- Turns one wheel of a robot and carries its load.
- Datum: the inner bearing's rear face; z toward the wheel, in mm.
- Two bearings of 15 bore, 7 wide, with a 7 spacer between them: the stack ends at z 21. Inner rings are 19.2 across.
- Drive side: a ring, 18 outside and 8.6 inside, with its face at z -2.5. A slot across that face is 3.06 wide and 3.7 deep. The gearhead's 8 mm shaft ends inside it at z -3. The surrounding bore is 19.
- Wheel side: a hub with a 12 mm hexagon socket, 8.5 deep, seats on the outer bearing's inner ring and is drawn on by an M3 screw.
- Wheel load at z 30: 45 N down, with 28 N sideways at 75 radius. Torque 3.7 N m peak, reversing.
- The wheel comes off often; the axle stays.
- 2,000 a year.

C45 bar suits a piece with a bearing journal, driving dogs and a hexagon that sees a hub pulled on and off. It is turned, milled, ground on the journal and blackened.

An 18 mm head bears on the inner ring. Behind it stand two dogs, 3 mm wide and 3.7 mm long, with an 8.6 mm hollow between them for the gearhead's shaft. At 3.7 N m each takes 280 N; 2.2 mm from the root that is about 85 MPa in bending, safe for this steel.

The journal is 15.01 mm, a light press fit. It ends at z 20.7, 0.3 mm inside the outer bearing, so that the hub clamps rings and spacer against the head and not against the axle. A 14.6 mm relief by the head lets the grinding wheel run out.

The hexagon is 11.94 mm across flats, for a sliding fit, and ends at z 29. Its M3 thread is 8 mm deep.

The model, in OpenSCAD:

```openscad
// Axle. Its head bears on the inner bearing at z = 0. Two dogs behind the head take the drive, and a hexagon gives it to the hub.

$fn = 96;
eps = 0.01;

PIN_D = 3;
PITCH = 0.5;
BODY_W = 236;
SIDE_T = 3;
INNER_Y = BODY_W / 2 - SIDE_T;
BRACKET_T = 4;
MOTOR_FACE = INNER_Y - BRACKET_T;
PILOT_H = 2;
BEARING_BORE = 15;
BEARING_W = 7;
SPACER_L = 7;
LEAD_IN = 0.5;
BEARINGS_L = 2 * BEARING_W + SPACER_L;
HOUSING_SEAT = 6;
AXLE_START = BODY_W / 2 + HOUSING_SEAT;
COUPLING_D = 18;
COUPLING_BORE = 8.6;
COUPLING_L = 8;
COUPLING_FLOAT = 0.3;
COUPLING_SLOT_H = 3.7;
COUPLING_START = MOTOR_FACE + PILOT_H + 0.5;
AXLE_HEAD_T = AXLE_START - COUPLING_START - COUPLING_L - COUPLING_FLOAT;
JOURNAL_D = BEARING_BORE + 0.01;  // m5
JOURNAL_L = BEARINGS_L - 0.3;  // short of the outer bearing's face, so that the hub clamps both rings
JOURNAL_RELIEF_D = 14.6;
JOURNAL_RELIEF_W = 1.5;
HEX_AF = 12;  // the 12 mm hexagon of a wheel hub
HEX_PLAY = 0.06;
HEX_D = 13.5;
HEX_L = 8;
AXLE_L = BEARINGS_L + HEX_L;
AXLE_TAP_D = 3;
AXLE_TAP_L = 8;
AXLE_HOLE_L = 10;

r = JOURNAL_D / 2;
hexagon = HEX_D / 2;
back = -AXLE_HEAD_T - COUPLING_SLOT_H;

// The head and the journal, turned in one piece.
module journal() {
    rotate_extrude()
        polygon([
            [0, back], [COUPLING_D / 2, back], [COUPLING_D / 2, 0],
            [JOURNAL_RELIEF_D / 2, 0], [JOURNAL_RELIEF_D / 2, JOURNAL_RELIEF_W],
            [r, JOURNAL_RELIEF_W], [r, JOURNAL_L - LEAD_IN],
            [r - LEAD_IN, JOURNAL_L], [0, JOURNAL_L]
        ]);
}

// The hexagon, with its corners turned down and its end chamfered. It starts inside the journal.
module hex_end() {
    intersection() {
        rotate_extrude()
            polygon([
                [0, JOURNAL_L - 1], [hexagon, JOURNAL_L - 1],
                [hexagon, AXLE_L - 2 * LEAD_IN],
                [hexagon - 2 * LEAD_IN, AXLE_L], [0, AXLE_L]
            ]);
        translate([0, 0, JOURNAL_L - 2])
            linear_extrude(AXLE_L - JOURNAL_L + 3)
                circle((HEX_AF - HEX_PLAY) / 2 / cos(30), $fn = 6);
    }
}

// Everything behind the head but the two dogs.
module dog_cutter() {
    translate([0, 0, back - eps])
        linear_extrude(COUPLING_SLOT_H + eps) {
            difference() {
                circle(COUPLING_D);
                square([PIN_D, 2 * COUPLING_D], center = true);
            }
            circle(d = COUPLING_BORE);
        }
}

module tapped_hole() {
    translate([0, 0, AXLE_L - AXLE_TAP_L])
        cylinder(d = AXLE_TAP_D, h = AXLE_TAP_L + eps);
    translate([0, 0, AXLE_L - AXLE_HOLE_L])
        cylinder(d = AXLE_TAP_D - PITCH, h = AXLE_HOLE_L + eps);
}

difference() {
    union() {
        journal();
        hex_end();
    }
    dog_cutter();
    tapped_hole();
}
```
